A small box beside a food printer holds the heater's mains controls, and this is its removable cover: front, two sides and top. From the middle of the box's underside (x right, y back, z up, mm), it drops over a tray 93.8 wide with a rear wall at y 38.4, and fixes to M3 nuts in the tray's sides at y ±26, z 10.5, and in the rear wall at x ±30, z 93.5. The top takes a temperature controller with a 45 mm square cut-out at (17, 2), which reaches 65 mm down over a relay whose top is at z 25; the front takes a 19.4 x 13 switch at x 18, z 14 and an 8 mm socket at x -9, z 15.5. It stands among splashes and wiping hands, must not expose live parts, and is needed 300 times a year.

The cover has to clear the parts mounted on the tray as it comes off, so front, sides and top are one piece that lifts straight up. I laser-cut and bend it from 1.52 mm 5052 and leave it bare, which stands wiping without paint.

It measures 97 x 80 x 104 mm. The width leaves 0.1 mm a side over the tray. The height leaves about 14 mm between the controller's terminals and the relay for the wires.

The sides fold back from the front, and the top folds back from the front's upper edge. Its rear end turns down by 17 mm behind the rear wall, and two screws there hold the top, while four more hold the sides. The side walls run up beside the top, but bending alone doesn't keep splashes out: it leaves a 0.2 mm slit along each side of the top, and in each upper corner a hole about 1.5 mm wide and up to 4 mm long. So I have these and the slits beside the rear lip filled with neutral-cure silicone, which doesn't attack the bare aluminium. It is wiped flush inside, so that the tray's rear wall still passes, and cures before the cover is fitted; no weld is needed. The controller's opening is 45.3 mm square, a close fit for its housing, and the socket's hole is 8.2 mm.

The cover carries mains parts, and the six screws alone can't earth it, as they are out when it is lifted off. So the left side has a 4 mm hole at y -25, z 80 for a pressed-in M4 stud, 12 mm long. A 1 mm² earth lead runs from there to the tray's M4 earth stud at (-30, -25). With the cover raised by its own height of 104 mm, the two studs are at most 185 mm apart, so I make the lead 250 mm long, and it stays on while the cover is lifted off.

The part in build123d (millimetres):

```python
"""Box body. Front, sides and top; it lifts off the bottom, and a lip at the rear holds its top."""

from typing import NamedTuple
from build123d import *

UP = (0, 0, 1)
BACK = (0, 1, 0)
RIGHT = (1, 0, 0)
ON, UNDER = (Align.CENTER, Align.CENTER, Align.MIN), (Align.CENTER, Align.CENTER, Align.MAX)
SIDES = (-1, 1)
PITCH = {2: 0.4, 3: 0.5, 4: 0.7, 5: 0.8, 8: 1.25}  # ISO metric coarse
CLEAR = {2: 2.4, 3: 3.4, 4: 4.5, 5: 5.5}


class Holes(NamedTuple):
    """Like holes: their mouths, the way in, diameter and depth; a tapped hole's depth is that of its thread."""
    at: list
    into: tuple
    d: float
    depth: float
    tapped: bool = False
    blind: bool = False
    reamed: bool = False
    seat: tuple = ()  # counterbore: diameter, depth
    sink: float = 0  # countersink diameter


def row(pitch, count):
    return [pitch * (k - (count - 1) / 2) for k in range(count)]


LIT_CUT = (19.4, 13)
BOX_W = 97
BOX_D = 80
BOX_H = 104
BOX_T = 1.52
BOX_FLANGE = 17
BOX_SCREW_IN = 10.5
BOX_SCREWS = [*[((s * BOX_W / 2, y, BOX_SCREW_IN), (s, 0, 0)) for s in SIDES for y in row(52, 2)], *[((x, BOX_D / 2, BOX_H - BOX_SCREW_IN), BACK) for x in row(60, 2)]]  # place, way out
PID_AT = (17, 2)
PID_CUT = 45.3
LIT_AT, JACK_AT = (18, -BOX_D / 2, 14), (-9, -BOX_D / 2, 15.5)
COVER_EARTH_AT = (-BOX_W / 2, -25, 80)  # a pressed-in M4 stud for the cover's own earth lead


def at(point, axis=UP, x=None):
    """A place whose z runs along axis."""
    return Location(Plane(origin=point, x_dir=x, z_dir=axis))


def drill(table):
    """Cuts a table of holes into the part being built."""
    for h in table:
        with Locations(*[at(p, h.into) for p in h.at]):
            with Locations((0, 0, -0.5)):
                Cylinder(h.d / 2, h.depth + (0.5 if h.blind else 1.1), align=ON, mode=Mode.SUBTRACT)
            if h.blind:
                r, deep = ((h.d - PITCH[h.d]) / 2, h.depth + 3 * PITCH[h.d]) if h.tapped else (h.d / 2, h.depth)
                Cylinder(r, deep, align=ON, mode=Mode.SUBTRACT)
                with Locations((0, 0, deep)):
                    Cone(r, 0, 0.6 * r, align=ON, mode=Mode.SUBTRACT)
            if h.seat:
                Cylinder(h.seat[0] / 2, h.seat[1], align=ON, mode=Mode.SUBTRACT)
            if h.sink:
                Cone(h.sink / 2, 0, h.sink / 2, align=ON, mode=Mode.SUBTRACT)


def bent(plane, outside, t, r):
    """The section of a bent sheet; its outside runs anticlockwise through the corners given."""
    ways = [(Vector(b) - Vector(a)).normalized() for a, b in zip(outside, outside[1:])]
    normals = [Vector(-w.Y, w.X) for w in ways]
    inside = [Vector(p) + (a + b) * (t / (1 + a.dot(b))) for p, a, b in zip(outside, normals[:1] + normals, normals + normals[-1:])]
    with BuildSketch(plane) as section:
        Polygon(*outside, *[(p.X, p.Y) for p in inside[::-1]], align=None)
        for corners, radius in ((inside, r), (outside, r + t)):
            fillet([section.vertices().sort_by_distance(Vector(p))[0] for p in corners[1:-1]], radius)
    return section.sketch


t, bend, x, y = BOX_T, 2 * BOX_T, BOX_W / 2, BOX_D / 2
with BuildPart() as body:
    extrude(bent(Plane.XY, [(-x, y), (-x, -y), (x, -y), (x, y)], t, t), BOX_H - bend)
    extrude(bent(Plane.YZ, [(y, BOX_H - BOX_FLANGE), (y, BOX_H), (-y, BOX_H), (-y, 0)], t, t), x - bend, both=True)
    with Locations(*[(s * (x - t / 2), y, 0) for s in SIDES]):
        Box(t, BOX_D - bend - 1, BOX_H, align=(Align.CENTER, Align.MAX, Align.MIN))  # the sides run up beside the top; silicone fills the slits and corners
    with Locations((0, 0, BOX_H)):
        Box(BOX_W - 2 * t - 0.4, BOX_D - 2 * bend - 2, t, align=UNDER)
    with Locations((*PID_AT, BOX_H)):
        Box(PID_CUT, PID_CUT, 2 * t, mode=Mode.SUBTRACT)
    with Locations(LIT_AT):
        Box(LIT_CUT[0], 2 * t, LIT_CUT[1], mode=Mode.SUBTRACT)
    drill([Holes([JACK_AT], BACK, 8.2, t), Holes([COVER_EARTH_AT], RIGHT, 4, t), *[Holes([p], -Vector(out), CLEAR[3], t) for p, out in BOX_SCREWS]])

result = body.part
```
